The metal core of a rubber pump impeller takes the drive from a splined shaft. Measure from the core's inner end face.

- Shaft: 5/8 in spline, 14 teeth, 24/48 pitch, 30° pressure angle, 15.9 mm outside. Its end has a 2 mm chamfer at 45°, down to 11.9 mm. The core must slide on it freely.
- Rubber: moulded round the core and bonded to it; the hub is 27 mm outside and 31.85 mm wide. Each end has a recess 18 mm across and 3.5 mm deep, with the core's end as its floor, where the mould must shut.
- While the impeller is being fitted, a cam pushes it off centre, and the spline has to be found blind. It may go on either way round.
- Torque 4 N m, in sea water.
- Quantity: 1,000 a year.

Two 3.5 mm recesses in a 31.85 mm hub leave 24.85 mm for the core's length. It is brass C360, which turns and broaches easily: turned from bar, knurled for the bond, broached through and primed.

The outside is 20 mm. That leaves 1.9 mm of brass outside the spline's roots and 3.5 mm of rubber around it. At 4 N m the bond is sheared by 4,000 / (2π × 10² × 24.85) = 0.26 MPa, a light load even before the knurl helps.

The spline's spaces are 0.1 mm wider than the shaft's teeth, so the core slides. Both ends have a 90° countersink, 16.6 mm across. It catches the shaft's 11.9 mm tip up to (16.6 − 11.9) / 2 = 2.35 mm off centre and guides the spline in, whichever end goes first. Outside it a flat ring remains for the mould to close on.

The model, in CadQuery:

```python
"""Impeller insert."""

import math
import cadquery as cq

IMPELLER_W = 31.85
INSERT_D = 20
RECESS_L = 3.5
INSERT_MOUTH = 16.6  # countersunk at both ends, to find the shaft while the cam pushes the impeller aside
INSERT_L = IMPELLER_W - 2 * RECESS_L
SPLINE_MODULE, SPLINE_ANGLE, SPLINE_TEETH = 25.4 / 24, 30, 14  # 5/8 in ANSI B92.1, 24/48 pitch, side fit
SPLINE_BORE, SPLINE_BORE_ROOT = (SPLINE_MODULE * (SPLINE_TEETH + k) for k in (-1, 1.35))
SPLINE_TOOTH = math.pi * SPLINE_MODULE / 2
SPLINE_PLAY = 0.1


def polar(r, angle):
    return r * math.cos(math.radians(angle)), r * math.sin(math.radians(angle))


def involute_teeth(module, teeth, pressure_angle, tooth, root_d, tip_d):
    """Outline of teeth that are tooth thick on the pitch circle, with one on +x."""
    angle, pitch_r, root, tip = math.radians(pressure_angle), module * teeth / 2, root_d / 2, tip_d / 2
    base = pitch_r * math.cos(angle)

    def half(r):
        roll = math.acos(base / r)
        return math.degrees(tooth / (2 * pitch_r) + math.tan(angle) - angle - math.tan(roll) + roll)

    radii = [root + (tip - root) * k / 4 for k in range(5)]
    outline = cq.Workplane("XY").moveTo(*polar(root, -half(root)))
    for k in range(teeth):
        a, b = 360 * k / teeth, 360 * (k + 1) / teeth
        outline = (
            outline
            .spline([polar(r, a - half(r)) for r in radii[1:]], includeCurrent=True)
            .threePointArc(polar(tip, a), polar(tip, a + half(tip)))
            .spline([polar(r, a + half(r)) for r in radii[-2::-1]], includeCurrent=True)
            .threePointArc(polar(root, (a + b) / 2), polar(root, b - half(root)))
        )
    return outline.close()


spline_hole = involute_teeth(
    SPLINE_MODULE, SPLINE_TEETH, SPLINE_ANGLE, SPLINE_TOOTH + SPLINE_PLAY, SPLINE_BORE, SPLINE_BORE_ROOT
).extrude(INSERT_L)

countersink = (
    cq.Workplane("XZ")
    .polyline([(0, 0), (INSERT_MOUTH / 2, 0), (0, INSERT_MOUTH / 2)])
    .close()
    .revolve(360, (0, 0), (0, 1))
)

insert = (
    cq.Workplane("XY")
    .circle(INSERT_D / 2)
    .extrude(INSERT_L)
    .cut(spline_hole)
    .cut(countersink)
    .cut(countersink.mirror("XY").translate((0, 0, INSERT_L)))
)

result = insert
```
